Needed: the driven pulley of a five-speed drill press. Datum: its axis, with z = 0 at the level where the lowest belt track begins.

- Motor pulley, 355.5 away, at 1,420 rpm: pitch diameters 42, 60, 76.5, 91.5 and 106 from below, spaced 12.5, the first at z = 6.25.
- Wanted speeds: about 490, 800, 1,200, 1,720 and 2,510 rpm. One V-belt, section Z (10 x 6), must fit all steps without resetting the motor.
- Sleeve that it drives: taper 1:20, 22 across at z = 19, narrowing to z = 58, then a left-hand M18 x 1.5 thread from z = 62 to 72 for a nut.
- A fixed tube, 51 across, surrounds the sleeve up to z = 19. The bearing inside it is centred at z = 7.
- Torque: up to 6.9 N m.
- 5,000 a year, changed by hand, indoors.

The speeds ask for pitch diameters of 122, 106, 90.5, 75.5 and 60 from below. With the given motor pulley, the belt length then varies by less than 0.5 mm between steps.

The largest step, which carries the highest torque, lies at z = 6.25, almost level with the bearing. To get there the pulley is hollow underneath and drops over the fixed tube; its hub begins at z = 20, 1 mm above it. The hollow narrows upward, follows the steps and leaves about 5 mm under the grooves. It also draws cleanly off a die's core.

A taper bore seats on 38 mm of the sleeve. The nut draws it tight, so it runs true and needs no key.

Grooves are 38 degrees on the three large steps and 34 on the two below 80 mm, because a belt bent that tightly narrows its angle. Aluminium A356 is gravity die cast; bore and grooves are turned.

CAD program (build123d, mm):

```python
"""Spindle pulley."""

import math
from build123d import *

TAPER_GRIP = 0.02
SLEEVE_CONE = (190, 229)
SLEEVE_CONE_D = 22
SLEEVE_TAPER = 1 / 20
SPINDLE_STEPS = (122, 106, 90.5, 75.5, 60)  # pitch diameters, from below
PULLEY_Z = 171
STEP_H = 12.5
BELT_W = 10
BELT_OVER = 2.5
BELT_ANGLE = 38
GROOVE_DEEP = 10
SMALL_STEP, SMALL_GROOVE_ANGLE = 80, 34  # a belt that is bent so tightly closes its angle
PULLEY_H = STEP_H * len(SPINDLE_STEPS)
SPINDLE_PULLEY_HOLLOW = [(16, 20, 2), (17.5, 40, 3), (26, 40, 3), (50, 0)]  # from the hub's end outward
SPINDLE_PULLEY_BORE = [((SLEEVE_CONE_D - TAPER_GRIP - (PULLEY_Z + z - SLEEVE_CONE[0]) * SLEEVE_TAPER) / 2, z) for z in (SPINDLE_PULLEY_HOLLOW[0][1], PULLEY_H)]
PULLEY_CHAMFER = 1
Z = Vector(0, 0, 1)


def tan(angle):
    return math.tan(math.radians(angle))


def outline(corners, plane=Plane.XY, grow=0):
    """A closed sketch through corners (u, v) or (u, v, radius), grown all round if asked."""
    points, ends = [Vector(c[0], c[1]) for c in corners], []
    for k, corner in enumerate(corners):
        p = points[k]
        a, b = (points[k - 1] - p).normalized(), (points[(k + 1) % len(points)] - p).normalized()
        if len(corner) == 2:
            ends.append((p, None, p))
        else:
            r, half = corner[2], math.acos(a.dot(b)) / 2
            ends.append((p + a * (r / math.tan(half)), p + (a + b).normalized() * (r / math.sin(half) - r), p + b * (r / math.tan(half))))
    with BuildSketch(plane) as sketch:
        with BuildLine():
            for (start, middle, end), following in zip(ends, ends[1:] + ends[:1]):
                if middle is not None:
                    ThreePointArc(start, middle, end)
                if (following[0] - end).length > 1e-5:
                    Line(end, following[0])
        make_face()
        if grow:
            offset(amount=grow, kind=Kind.INTERSECTION)
    return sketch.sketch


def turned(profile, at=(0, 0, 0), way=Z, mode=Mode.ADD):
    """Revolves a profile of (r, z) or (r, z, radius) about an axis."""
    frame = Plane(origin=at, z_dir=way)
    return revolve(outline(profile, Plane(frame.origin, frame.x_dir, -frame.y_dir)), Axis(at, way), mode=mode)


def groove_angle(d):
    return SMALL_GROOVE_ANGLE if d <= SMALL_STEP else BELT_ANGLE


def pulley_rim(steps):
    """The outside of a stepped pulley, from below."""
    rim, top = [], BELT_W / 2
    for k, d in enumerate(steps):
        r, z, floor = d / 2 + BELT_OVER, (k + 0.5) * STEP_H, top - GROOVE_DEEP * tan(groove_angle(d) / 2)
        rim += [(r, z - STEP_H / 2), (r, z - top), (r - GROOVE_DEEP, z - floor), (r - GROOVE_DEEP, z + floor), (r, z + top), (r, z + STEP_H / 2)]
    return rim


(wide, mouth), (narrow, top), c = *SPINDLE_PULLEY_BORE, PULLEY_CHAMFER
with BuildPart() as pulley:
    turned(pulley_rim(SPINDLE_STEPS) + [(narrow + c, top), (narrow + c * SLEEVE_TAPER / 2, top - c), (wide, mouth)] + SPINDLE_PULLEY_HOLLOW)

result = pulley.part
```
